A short pipe links our vacuum chamber to its isolation valve. It is 130 mm long from face to face, and both ends must couple to KF40 flanges of ISO 2861. I need the end piece, which makes the pipe's face and joins on to its tube.

The tube is 304L, 45 mm outside with a 2 mm wall. A saddle holds it over 25 mm at the middle of the pipe, on the full 45 mm diameter. At each joint a centring ring enters the flange's 41.2 mm recess, and the hinged clamp reaches 6 mm back from the face.

The pump line needs a bore of at least 38 mm throughout. Inside there is vacuum down to 10 Pa with thin argon or oxygen flowing through; outside, room air. The joint with the tube has to be permanently leak-tight. Two per machine come to 120 a year.

The face follows ISO 2861: 55 mm outside, a 3 mm rim, a recess of 41.2 x 2.5 mm and a back sloped at 15 degrees, on which the clamp wedges the joint shut. The design choices are the neck and the weld.

The neck is 44.5 mm outside and 40 mm inside, so the bore stays above 38 mm. Its 2.25 mm wall overlaps the tube's wall by 1.75 mm, close enough for the two edges to melt together in an orbital butt weld. 304L matches the tube, and its low carbon keeps the weld from losing its corrosion resistance.

The piece is 30 mm long. That puts the weld 24 mm behind the clamp, so the welding head has room and the heat stays away from the seal face. Two of them still leave 70 mm of tube, ample for the 25 mm saddle.

It is turned from 60 mm bar, as every surface is round about one axis.

The model, in OpenSCAD:

```openscad
// Line flange.

$fn = 96;

KF_40 = [55, 41.2, 44.5, 40];  // ISO 2861: outside, recess, tube, bore
KF_RIM = 3;
KF_RECESS = 2.5;
KF_SLOPE = tan(15);
STUB_L = 30;

// ISO 2861 flange with its face on z = 0 and its tube up to long.
module kf_flange(size, long) {
    outside = size[0] / 2;
    recess = size[1] / 2;
    neck = size[2] / 2;
    clear = size[3] / 2;

    rotate_extrude()
        polygon([
            [clear, KF_RECESS],
            [recess, KF_RECESS],
            [recess, 0],
            [outside, 0],
            [outside, KF_RIM],
            [neck, KF_RIM + KF_SLOPE * (outside - neck)],
            [neck, long],
            [clear, long]
        ]);
}

kf_flange(KF_40, STUB_L);
```
